A screw jack pushes the ram of a clay extruder. Its screw rises out of the gearbox and must neither turn nor be touched. One cover has to do both jobs. Heights are from the gearbox's top.

- Gearbox: a neck, 25.6 square and 25 high, with an M3 thread in two opposite sides at height 14.
- Screw: 16 mm, with a block 25.6 square and 20 long on its end. The block's lower edge travels between 28 and 523, and must be kept from turning all the way.
- The screw tries to turn with about 8 N·m at the jack's full 5 kN.
- A push-in plug will close the top and reaches 12 down.
- Nothing may stand above 700.
- Clay dust; light, as it rides on a robot's hand.
- Yearly number: 1,500.

Neck and block are both 25.6 square, so one length of square tube fits over the neck and guides the block. Stock tube of 30 x 2 in 6063 has a 26 mm inside, which leaves 0.4 of play. The block slides freely and can't turn.

Two M3 screws through 3.4 mm holes at height 14 keep the tube on. They also meet the turning moment first: their 0.2 of play all round is used up when the tube has turned about 0.8°, and the neck's flats bear at about 1°. Even alone the screws would carry only 8,000 / 28 = 286 N each, which presses the holes' edges with 286 / (3 x 2) = 48 MPa and does no harm. The wall is ample: 8,000 / (2 x 28² x 2) = 2.6 MPa of shear.

It is 608 long. The block's top reaches 543 and the plug comes down to 596, so 53 mm stay free between them.

Sawing and two drilled holes are all the work. Aluminium keeps it light on the robot's hand and needs no paint against damp dust.

The model, in CadQuery:

```python
"""Screw guard. Z points up the screw, and the gearbox's top lies at z = 167."""

import cadquery as cq

CLEAR = {3: 3.4, 4: 4.5, 5: 5.5, 6: 6.6, 8: 9, 10: 11, 12: 13.5, 16: 17.5, 20: 22, 24: 26}

JACK_Z = (85, 167)
GUARD = (30, 2)
GUARD_TOP = 775

guard_holes = (
    cq.Workplane("YZ", origin=(0, 0, JACK_Z[1] + 14))
    .circle(CLEAR[3] / 2)
    .extrude(GUARD[0], both=True)
)

guard = (
    cq.Workplane("XY", origin=(0, 0, JACK_Z[1]))
    .rect(GUARD[0], GUARD[0])
    .rect(GUARD[0] - 2 * GUARD[1], GUARD[0] - 2 * GUARD[1])
    .extrude(GUARD_TOP - JACK_Z[1])
    .cut(guard_holes)
)

result = guard
```
